- Closes the downhill end of a roof curb's lower sleeve. The wall is plumb on a roof that drops away outwards at 1:12; on flatter roofs it tips inwards.
- Datum: roof at the wall, outer face, mid-width.
- Side walls: inner faces 1023.5 mm apart, leaning in 6° above 152 mm. They are 254 mm high, and welded to this wall.
- Anchors: drilled on site through a landing at least 60 mm wide, outwards, flat on the roof.
- An upper sleeve passes 1 mm outside the datum face. Its lower edge is 203 mm up; overlap at least 38 mm.
- Self-drilling screws at 0 and ±381 mm across, 108 and 128 mm up, grip an upright face. They share 3.7 kN vertically, or 2 kN sideways.
- Screws at 240 and 260 mm hold only the sleeve. Their points reach 15.5 mm inside it.
- Outdoors; 500 a year.

I cut this wall by laser from 2 mm galvanised sheet and fold it twice. The foot is 76 mm wide and opens to 94.8° from the wall, so that it lies on the falling roof while the wall stands plumb.

The wall matches the side walls' 254 mm, which gives 51 mm of overlap. The lower screws need an upright face up to 128 mm, so the knee is at 152 mm.

Above it the wall leans in 10°. At the 240 mm row that puts it 16.4 mm inside the sleeve, just clear of points that reach 15.5 mm. At 6° it would be 10 mm, and the screws would strike it. The 260 mm row passes over the top edge.

The ends taper at 6° with the side walls. The taper starts 3 mm below their knee, which leaves a gap for the weld.

The model, in FreeCAD:

```python
"""Base end wall downhill."""

from math import atan, cos, degrees, radians, sin, tan

import FreeCAD as App
import Part
from FreeCAD import Vector

INCH = 25.4
WIDTH = 40.375 * INCH
SHEET = 1.5
WALL = 2
CORNER = 3  # on the corners that stand out
RAIL_PLAY = 0.5  # on either side of the upper sleeve's wall, inside the rail that caps it
WALL_SET = SHEET + RAIL_PLAY + WALL  # that rail's inner face to the upper sleeve's outer face
OUT_W = WIDTH + 2 * WALL_SET
IN_W = OUT_W - 2 * WALL
SLOPE = 1 / 12
PITCH = degrees(atan(SLOPE))
FOOT = 3 * INCH
BASE_H = 10 * INCH  # overlaps the upper sleeve by 1.5 in or more at every setting
PLAY = 1  # between the upper sleeve and the plumb part of each base wall
BASE_W = IN_W - 2 * PLAY
KNEE = 6 * INCH
SIDE_LEAN, END_LEAN = 6, 10
W = WALL / 2


def base_section(knee, lean, fall=0):
    """fall: the angle by which the foot drops away from the wall."""
    heel = (-W, W * tan(radians(45 + fall / 2)))
    toe = (heel[0] + (FOOT + W) * cos(radians(fall)), heel[1] - (FOOT + W) * sin(radians(fall)))
    return [(-W - (BASE_H - knee) * tan(radians(lean)), BASE_H), (-W, knee), heel, toe]


BASE_DOWNHILL = base_section(KNEE, END_LEAN, PITCH)


def nearest_edge(shape, point):
    """The edge whose middle is closest to the point."""
    return min(shape.Edges, key=lambda edge: edge.CenterOfMass.distanceToPoint(point))


def folded(section, thickness, length):
    """A length of folded sheet along x; the inside radius is one thickness."""
    points = [Vector(0, y, z) for y, z in section]
    runs = [(b - a).normalize() for a, b in zip(points, points[1:])]
    normals = [Vector(0, -run.z, run.y) for run in runs]
    mitres = [
        (m + n) * (thickness / 2 / (1 + m.dot(n)))
        for m, n in zip(normals[:1] + normals, normals + normals[-1:])
    ]
    left = [p + m for p, m in zip(points, mitres)]
    right = [p - m for p, m in zip(points, mitres)]

    profile = Part.Face(Part.makePolygon(left + right[::-1] + left[:1]))
    profile.translate(Vector(-length / 2, 0, 0))
    sheet = profile.extrude(Vector(length, 0, 0))
    for i in range(1, len(runs)):
        turns_left = runs[i - 1].cross(runs[i]).x > 0
        inside, outside = (left[i], right[i]) if turns_left else (right[i], left[i])
        sheet = sheet.makeFillet(thickness, [nearest_edge(sheet, inside)])
        sheet = sheet.makeFillet(2 * thickness, [nearest_edge(sheet, outside)])
    return sheet


section = BASE_DOWNHILL

end, knee, top = BASE_W / 2 - WALL, KNEE - 1.5 * WALL, BASE_H + WALL
half = [(end, -FOOT), (end, knee), (end - (top - knee) * tan(radians(SIDE_LEAN)), top)]
corners = [Vector(x, -2 * FOOT, z) for x, z in half + [(-x, z) for x, z in reversed(half)]]
outline = Part.Face(Part.makePolygon(corners + corners[:1])).extrude(Vector(0, 4 * FOOT, 0))
wall = folded(section, WALL, BASE_W).common(outline).Solids[0]

# The two short edges at the tip of the foot
tip = max(wall.Faces, key=lambda face: face.CenterOfMass.y)
result = wall.makeFillet(CORNER, [edge for edge in tip.Edges if edge.Length < 2 * WALL])
Part.show(result)
```
